The exhaust of a floor robot's suction fan has to reach eleven slots in the right side wall. Sizes are from the robot's centre (x forward, y to the right here) and the floor. The fan is 50 mm thick, or 54 over its rubber ring at y = 70, on an axis at x = −20, 57 mm up, from y = 39 to 91. A rubber collar round its inlet, x = −48 to 7.6 and up to 85 mm, closes the space at y = 39. The slots span x = −40 to −19 and 28 to 73 mm up, in a wall of 170 mm inner radius. Between them lies a wheel well, y = 99 to 146, whose roof is 75 mm up; other roofs are at 51 mm ahead of x = 8 and 72 mm behind x = −48. The deck is 28.4 mm up, the top cover's underside 88 or more, but 87.5 under the seat of a lid magnet, 9 mm wide, at x = 0, y = 88. The fan's lead leaves forward at y = 82, 57 mm up. Screw posts stand at x = −8, y = 110, 78 mm up, and x = 16, y = 70, 54 mm up. Over the well, the wheel's spring and its post lie ahead of x = −13, at y = 132 to 139; a screw post of the top cover, 11 mm thick at its foot, stands at x = −8, y = 151.5. 300,000 a year.

Deck, well and bay roofs already form a floor, so the duct is only a hood: a 2 mm roof and 1.8 mm walls, in ABS, open below, toward the collar and toward the slots. It drops in from above and needs two screws.

The wheel well decides the height. I put the roof as high as the cover allows, 87 mm outside and 85 mm inside, which leaves 10 mm over the well. With about 32 mm of width that is some 320 mm², the tightest place. Beside the fan, the hood widens to reach x = 10.

The walls are notched to stand on each roof level, and a slot in the front wall lets the fan's lead out. These edges lean 3 degrees where the mould halves shut on each other. A rib under the roof, 84 mm up, holds the fan down. Two flat ears rest on the screw posts.

Bare, the front wall leaks. The lead's slot, 7 mm wide and 9 mm high, and the leaning edges, which stand 0.5 to 2.5 mm off the well's sides, leave some 150 mm² open, so about a third of the exhaust would blow into the body. Two pieces of soft foam, 3 mm thick and stuck inside that wall before the duct goes in, close these gaps. One, from y = 75 to 100 and 51 to 75 mm up, covers the slot, and is slit from its foot up to the lead. It starts behind the fan's ring, which leaves only 1 mm to the wall. The other, from y = 145 to 155, reaches from the deck to 75 mm up. Both are squeezed by 1 mm against the well's sides; their lower corners there are cut off by 2 mm, so that they slide down past the well's edges.

The part in FreeCAD (millimetres):

```python
"""Air duct. +x is forward and +y to the robot's left, so the brief's y is negative here; z is the height over the floor."""

import math
import FreeCAD as App
import Part
from FreeCAD import Vector

DRAFT = 0.6
WALL, THIN = 2.4, 2  # chassis and top cover; all smaller mouldings
THIN_COVE = 0.9
SHUT_OFF = 3  # draft of the edges along which a mould's halves shut on each other
BIG, SMALL = 2.9, 2.2  # thread-forming screws
CLEAR = {BIG: 3.2, SMALL: 2.5}
BODY_R = 172
HEIGHT = 98
TOP_Z = 92
DECK_Z = 26
DECK_TOP = DECK_Z + WALL
WELL_Y, WELL_ROOF = (101, 144), 72.5
BRUSH_ROOF = 48.5
BAY = (-123, -50.5)
BAY_ROOF = 70
FAN, FAN_R, FAN_Y, DUCT_TOP, DUCT_SCREWS = (-20, 57), 25, -39, 87, [(-8, -110), (16, -70)]


def outline(points, z, r=0, grow=0, taper=0):
    """A right-angled, anticlockwise polygon at height z, grown by so much, with its corners rounded by r, then drawn in by taper."""
    flat = [Vector(x, y, z) for x, y in points]
    ways = [(b - a).normalize() for a, b in zip(flat, flat[1:] + flat[:1])]
    up = Vector(0, 0, 1)
    corners = [p + (a + b).cross(up) * (grow - taper) for p, a, b in zip(flat, ways[-1:] + ways, ways)]
    if not r:
        return Part.makePolygon(corners + corners[:1])
    arcs = []
    for corner, a, b in zip(corners, ways[-1:] + ways, ways):
        radius = r - math.copysign(taper, a.cross(b).z)  # inner corners open as the outline draws in
        middle = corner + (b - a) * (radius * (1 - math.sqrt(0.5)))
        arcs.append((corner - a * radius, middle, corner + b * radius))
    edges = []
    for arc, following in zip(arcs, arcs[1:] + arcs[:1]):
        edges.append(Part.Arc(*arc).toShape())
        edges.append(Part.LineSegment(arc[2], following[0]).toShape())
    return Part.Wire(edges)


def rect(x0, x1, y0, y1):
    return [(x0, y0), (x1, y0), (x1, y1), (x0, y1)]


def prism(points, start, end, draft=DRAFT, r=0, grow=0):
    """A solid that has the outline's size at start, and narrows toward end."""
    taper = abs(end - start) * math.tan(math.radians(draft))
    return Part.makeLoft([outline(points, start, r, grow), outline(points, end, r, grow, taper)], True, True)


def inside_wall(play):
    radius = BODY_R - WALL + play / 2
    return Part.makeCone(radius, radius - TOP_Z * math.tan(math.radians(DRAFT)), TOP_Z)


DUCT_PLAN = [(BAY[1] - 0.2, 0), (BAY[1] - 0.2, -180), (-14, -180), (-14, -104), (10.3, -104), (10.3, 0)]
DUCT_EARS = list(zip(DUCT_SCREWS, (WELL_ROOF + WALL + 3, BRUSH_ROOF + WALL + 3), (-15.5, 9)))  # screw, seat, and the wall that it stands off


def past_fan_collar():
    return prism(rect(-70, 30, FAN_Y + 3, 19), DUCT_TOP + 1, DECK_TOP - 1, SHUT_OFF)


def duct_hood():
    hood = prism(DUCT_PLAN, DECK_TOP, DUCT_TOP, r=3)
    return hood.cut(past_fan_collar()).common(inside_wall(1.4))


def duct_notches():
    """The walls stand on the roofs of the mop bay, the brush bay and the wheel well, and leave a way for the fan's lead."""
    plans = [(rect(-60, -40, -190, 0), BAY_ROOF + WALL), (rect(0, 20, -110, 0), BRUSH_ROOF + WALL),
             (rect(-60, 20, -WELL_Y[1] - WALL, -WELL_Y[0] + WALL), WELL_ROOF + WALL), (rect(0, 20, -85.5, -78.5), FAN[1] + 3)]
    return [prism(plan, top, 0, -SHUT_OFF) for plan, top in plans]


def make_air_duct():
    """Hood over the fan; it leads the exhaust over the right wheel to the vents."""
    duct = duct_hood()
    cavity = prism(DUCT_PLAN, DECK_TOP, DUCT_TOP - THIN, r=1.6, grow=-1.8)
    cavity = cavity.makeFillet(THIN_COVE, [e for e in cavity.Edges if e.CenterOfMass.z > DUCT_TOP - THIN - 0.01])
    duct = duct.cut(cavity)
    for notch in duct_notches():  # foam inside the front wall closes the gaps beside the well and round the lead
        duct = duct.cut(notch)

    x, y = FAN[0], FAN_Y - 31
    rib = prism(rect(x - 10, x + 10, y - 0.8, y + 0.8), DUCT_TOP - 1, FAN[1] + FAN_R + 2)
    duct = duct.fuse(rib)
    for (x, y), z, wall_x in DUCT_EARS:
        duct = duct.fuse(Part.makeBox(x + 3.5 - wall_x, 6.6, THIN, Vector(wall_x, y - 3.3, z)))
    duct = duct.removeSplitter()
    for x, y in DUCT_SCREWS:
        duct = duct.cut(Part.makeCylinder(CLEAR[SMALL] / 2, HEIGHT, Vector(x, y, 0)))
    return duct


result = make_air_duct()
Part.show(result)
```
